This is the tube of an electric cylinder, one leg of a motion platform. Heights are from its lower end and angles from the key, in mm.
- It screws into a housing below and a head above, with seats 423 apart. The sockets are 25 and 21 deep, each with an M60 x 1.5 thread and a 58 register 5 long at the seat.
- A carrier slides inside on guide rings for a 50 bore, over a stroke of 333. Its bronze key, 5 wide, reaches 27 from the axis and resists 15 N m.
- M5 vents at 397 high: 0°, 90° and 180°.
- M5 x 0.5 sensors that read the carrier: 37.4 high at 225°, and 390.4 high at 270°.
- A motor stands 54 from the axis.
- When the carrier hits its upper stop, the tube is pulled with 13 kN.
- 240 a year.

The keyway runs the whole length of the bore. Cutting it in every tube would be slow, so I take an extruded profile in 6061-T6 that has it in the section. An extrusion's tolerance is coarse, so the slot is 5.4 mm wide for the 5 mm key and goes out to 27.3 mm.

The outside is 62 mm. That leaves a 6 mm wall for the M5 threads, 3.7 mm behind the keyway, and plenty of room to the motor. The stop's pull is carried at the thread root, about 680 mm², so 13 kN makes 19 MPa.

The key presses with roughly 15/0.026 = 580 N and slides all day. Bare aluminium would wear, so bore and keyway are hard anodised after honing.

Each end has a 57.9 mm pilot ahead of its thread, turned true to the bore. The pilots align housing and head; the threads pull, and the lower one also passes the key's 15 N m on to the housing. With the leg in tension that torque turns the tube the way it unscrews, so both threads are tightened with medium thread lock.

CAD program (CadQuery, mm):

```python
"""Barrel. An aluminium profile tube, hard anodised inside, with a pilot and a thread on each end."""

import math
import cadquery as cq

FLOOR_CORNERS = (270, 30, 150)
FOOT_R, FOOT_T, FOOT_Z = 687, 77, 107  # centres of the lower crosses
HEAD_R, HEAD_T, HEAD_Z = 556, 63, 755  # centres of the upper crosses
RETRACT, EXTEND = 58, 275
LEAD_IN = 0.5  # chamfer on bores, pilots and shaft ends
LEG_YOKE_HEIGHT = 52
SWIVEL_YOKE_HEIGHT, SWIVEL_YOKE_PILOT_L = 53, 7
CASE_H = 34
HOUSING_L = 56
BEARING_W = 12
BEARING_FROM = 3
SHOULDER_T = 4
BARREL_D, BARREL_L = 62, 423
BARREL_BORE = 50
BARREL_THREAD_D = 60
BARREL_PILOT_D = 58
BARREL_PILOT_L = 6.5
BARREL_PLAY = 0.08
SHOULDER_GAP = 0.5
PORT_FROM_TOP = 26
VENT_ANGLE = 90
GREASE_ANGLE = 180
LIMIT_ANGLE = 270
KEYWAY_W = 5.4
KEYWAY_TO = 27.3
KEYWAY_CORNER = 0.4
CARRIER_L = 70
GUIDES = (2, 38)
SWITCH_PAST = 1  # the two limit sensors switch this far past the ends of the travel
LOW_LIMIT_ANGLE, LOW_FLAT_L = 225, 20  # the one for the shortest length stands between two foot screws, and a flat on the carrier's skirt passes under it
ROD_L = 469
HEAD_SOCKET = 21
COLLAR_L = 39
SHIM_T = 1  # peeled from 1.6 until the fork's pilot nips the bearings as its flange seats; the bearings' widths ask for 1 to 1.5
STUD_SEAT = 10


def turned(x, y, angle):
    c, s = math.cos(math.radians(angle)), math.sin(math.radians(angle))
    return x * c - y * s, x * s + y * c


def radial(angle, r, z):
    """On a round piece, z pointing outward."""
    return cq.Plane(origin=(*turned(r, 0, angle), z), xDir=(0, 0, -1), normal=(*turned(1, 0, angle), 0))


PAIRS = [(corner, side) for corner in FLOOR_CORNERS for side in (-1, 1)]
FEET = [cq.Vector(*turned(FOOT_R, side * FOOT_T, corner), FOOT_Z) for corner, side in PAIRS]
HEADS = [cq.Vector(*turned(HEAD_R, -side * HEAD_T, corner + 60 * side), HEAD_Z) for corner, side in PAIRS]
LEG_L = (HEADS[0] - FEET[0]).Length
CASE_Z = LEG_YOKE_HEIGHT
HOUSING_Z = CASE_Z + CASE_H
BEARING_TO = BEARING_FROM + 2 * BEARING_W
SCREW_Z = HOUSING_Z + BEARING_TO
BARREL_Z = SCREW_Z + SHOULDER_T
HOUSING_SOCKET = HOUSING_Z + HOUSING_L - BARREL_Z
PORT_Z = BARREL_Z + BARREL_L - PORT_FROM_TOP
COLLAR_SEAT = COLLAR_L - SWIVEL_YOKE_PILOT_L - SHIM_T - 2 * BEARING_W
COLLAR_Z = LEG_L - SWIVEL_YOKE_HEIGHT - COLLAR_L
STUD_Z = COLLAR_Z + COLLAR_SEAT - STUD_SEAT
ROD_Z = STUD_Z - ROD_L
NUT_Z = ROD_Z - CARRIER_L
LIMIT_Z = round(NUT_Z + GUIDES[1] + EXTEND + SWITCH_PAST, 1)
LOW_LIMIT_Z = round(NUT_Z + LOW_FLAT_L - RETRACT - SWITCH_PAST, 1)
VENT_PORTS, LIMIT_PORTS = [(a, PORT_Z) for a in (0, VENT_ANGLE, GREASE_ANGLE)], [(LOW_LIMIT_ANGLE, LOW_LIMIT_Z), (LIMIT_ANGLE, LIMIT_Z)]


def section(points):
    """Half the section of a turned piece, (radius, z); a third number chamfers that corner."""
    corners = []
    for before, here, after in zip([points[-1], *points], points, [*points[1:], points[0]]):
        at = cq.Vector(here[0], here[1])
        corners += [at + (cq.Vector(p[0], p[1]) - at).normalized() * here[2] for p in (before, after)] if len(here) == 3 else [at]
    return [(corner.x, corner.y) for corner in corners]


def barrel_end(socket):
    """(radius, distance from the end) of a pilot and its thread, both turned true to the bore."""
    pilot, thread, shoulder = (BARREL_PILOT_D - BARREL_PLAY) / 2, BARREL_THREAD_D / 2, socket + SHOULDER_GAP
    return [(BARREL_BORE / 2, 0, 1), (pilot, 0, LEAD_IN), (pilot, BARREL_PILOT_L), (thread, BARREL_PILOT_L + 1), (thread, shoulder), (BARREL_D / 2, shoulder)]


keyway = (
    cq.Workplane("XY")
    .box(KEYWAY_TO, KEYWAY_W, BARREL_L, centered=(False, True, False))
    .edges("|Z")
    .fillet(KEYWAY_CORNER)
)
barrel = (
    cq.Workplane("XZ")
    .polyline(section([*barrel_end(HOUSING_SOCKET), *((r, BARREL_L - z, *edge) for r, z, *edge in reversed(barrel_end(HEAD_SOCKET)))]))
    .close()
    .revolve(360, (0, 0, 0), (0, 1, 0))
    .cut(keyway)
)
for a, z in VENT_PORTS + LIMIT_PORTS:  # M5
    barrel = barrel.cut(cq.Workplane(radial(a, BARREL_D / 2, z - BARREL_Z)).circle(5 / 2).extrude(8, both=True))

result = barrel
```
